A drone's satellite receiver contains a compass and must sit above the other electronics. Design the shelf it stands on. The datum is the middle of the deck's top face, with x forward.

- The receiver is round, 50 mm across, weighs 28 g and is taped down at the centre.
- Two posts with M3 threads stand at (0, ±30). Their tops are 25 mm above the deck.
- A flight controller lies below, with its top at 21.5 mm.
- A row of sockets on the controller takes plugs that rise past shelf height. The row begins at x = -27 and spans y = ±12. The plugs must pull straight up.
- Nothing near the compass may be magnetic.
- The place is under a dome, dry but sometimes damp.
- 20 a year.

The load is a 28 g receiver, so strength hardly matters. Magnetism and room do. Phenolic laminate is non-magnetic and insulating, and 2 mm sheet is stiff enough over a 60 mm span.

The shelf is a disc 52 mm across, which leaves 1 mm around the receiver. Its edge stops at x = -26, so the plugs behind it can still be pulled up. A square shelf of the same width would come that close along the whole row and gain nothing.

Two ears, 12 mm wide, reach out to the posts at y = ±30 and carry 3.4 mm holes. Where they meet the disc the corners are rounded to 3 mm, which also suits a router bit. The underside is flat and stays 3.5 mm above the flight controller.

The model, in CadQuery:

```python
"""Antenna shelf. z = 0 is its underside, which lies 25 mm above the deck's top face."""

import math
import cadquery as cq

M3_CLEAR = 3.4
DECK_T = 2
SHELF_POSTS, SHELF_D = [(0, 30), (0, -30)], 52

lugs = cq.Workplane("XY").slot2D(2 * SHELF_POSTS[0][1] + 12, 12, 90).extrude(DECK_T)

shelf = (
    cq.Workplane("XY")
    .circle(SHELF_D / 2)
    .extrude(DECK_T)
    .union(lugs)
    .edges("|Z")
    .filter(
        lambda e: abs(math.hypot(e.Center().x, e.Center().y) - SHELF_D / 2) < 0.01
        and abs(e.Center().y) > 1
    )
    .fillet(3)
    .faces(">Z")
    .workplane(origin=(0, 0, 0))
    .pushPoints(SHELF_POSTS)
    .hole(M3_CLEAR)
)

result = shelf
```
